Inside a desk-top balancing robot, a brushless motor with a flywheel is held across the frame by this part. Datum: centre of the motor's mounting face; x runs rearward, z up.

- Motor, ahead of the datum: 42 mm across, 12 mm pilot 2 mm high, three M3 threads through its 3.5 mm front wall on a 28 mm circle, one at the top, with 2.5 mm free behind them.
- Flywheel, 60 mm across, starts at x = 11.5 mm; its 20 mm hub starts at x = 7 mm.
- Side plates: inner faces 32 mm apart, with openings through which motor and flywheel stand out; 3 mm holes for 2.5 × 8 mm tapping screws at x = 6.5, z = ±19.3 mm, in recesses at least 5.4 mm wide and 1 mm deep.
- A battery tray lies below z = -23 mm; the battery in it reaches back to x = 2.2 mm.
- Motor and flywheel weigh 0.2 kg and see 160 m/s² in a wall knock; motor torque peaks at 0.055 N m.
- The motor's face may reach 80 °C.
- Needed: 300 a year.

Heat picks the material. Common printing resins soften near 60 °C, and the motor's face may reach 80 °C, so this part is PA12, printed from powder. At 300 a year that also avoids a mould.

The knock is mild: 0.2 × 160 = 32 N. A 4 mm plate spanning 32 mm between the frame's sides sees about 3 MPa from it. With an M3 × 8 screw, 4 mm of plate also leaves 4 mm for the motor: all 3.5 mm of thread, and 0.5 mm into the space behind. The 12.4 mm centre hole takes the pilot with 0.2 mm all round.

The side screws run along y, and a 4 mm plate is too thin for them and their spigots, so each corner has a lug, 10 mm deep along x. The lugs end 1.5 mm short of the flywheel. Spigots 5 mm across sit in the plates' recesses and set the motor's place. Over the battery the plate stops at z = -21 mm, level with the motor, for clearance.

CAD program (build123d, mm):

```python
"""Bulkhead. Sintered nylon, which bears the motor's heat. Its origin is the middle of the motor's face"""

from build123d import *

HIGH = (Align.CENTER, Align.CENTER, Align.MAX)
LEAD_IN = 0.3
FRAME_W, PLATE_T = 38, 3
OUTER_Y = FRAME_W / 2
INNER_Y = OUTER_Y - PLATE_T
SCREW_PILOT = 2
PILOT_DEPTH = 8
SPIGOT_D = 5
SPIGOT_H = 1
PLAY = 0.4
LUG, LUG_DEPTH = 7, 8.5
MOTOR_X = 13
MOTOR_Z = 59
MOTOR_D = 42
MOTOR_PILOT_D = 12
MOTOR_PCD = 28
BULKHEAD_T, BULKHEAD_LUG_L = 4, 10
BULKHEAD_SCREWS = [(MOTOR_X + BULKHEAD_LUG_L - LUG / 2, MOTOR_Z + side * 19.3) for side in (-1, 1)]


def shifted(points, x, z):
    return [(px - x, pz - z) for px, pz in points]


def side_fixings(points, inset=0, depth=PILOT_DEPTH):
    """A locating spigot with a pilot hole on both sides of a cross member, at each (x, z)."""
    with Locations(*[Plane((x, side * (INNER_Y + SPIGOT_H), z), z_dir=(0, side, 0)) for x, z in points for side in (-1, 1)]):
        with Locations((0, 0, -LEAD_IN)):
            Cylinder(SPIGOT_D / 2, SPIGOT_H + inset - LEAD_IN, align=HIGH)
        Cone(SPIGOT_D / 2, SPIGOT_D / 2 - LEAD_IN, LEAD_IN, align=HIGH)
        Cylinder(SCREW_PILOT / 2, depth, align=HIGH, mode=Mode.SUBTRACT)


def rims(part, radius):
    """The circular edges of that radius."""
    return part.edges().filter_by(GeomType.CIRCLE).filter_by(lambda edge: abs(edge.radius - radius) < 1e-4)


screws = shifted(BULKHEAD_SCREWS, MOTOR_X, MOTOR_Z)
with BuildPart() as bulkhead:
    with BuildSketch(Plane.YZ):
        Rectangle(2 * INNER_Y, 2 * screws[1][1] + LUG)
        Circle((MOTOR_PILOT_D + PLAY) / 2, mode=Mode.SUBTRACT)
        with PolarLocations(MOTOR_PCD / 2, 3, start_angle=90):
            Circle(1.7, mode=Mode.SUBTRACT)
    extrude(amount=BULKHEAD_T)
    chamfer(rims(bulkhead, (MOTOR_PILOT_D + PLAY) / 2), LEAD_IN)
    with BuildSketch(Plane.YZ):
        with GridLocations(2 * INNER_Y - LUG_DEPTH, 2 * screws[1][1], 2, 2):
            Rectangle(LUG_DEPTH, LUG)
    extrude(amount=BULKHEAD_LUG_L)
    # Over the battery it ends level with the motor
    with Locations((BULKHEAD_T / 2, 0, -MOTOR_D / 2)):
        Box(BULKHEAD_T, 2 * INNER_Y, LUG, align=HIGH, mode=Mode.SUBTRACT)
    side_fixings(screws)

result = bulkhead.part
```
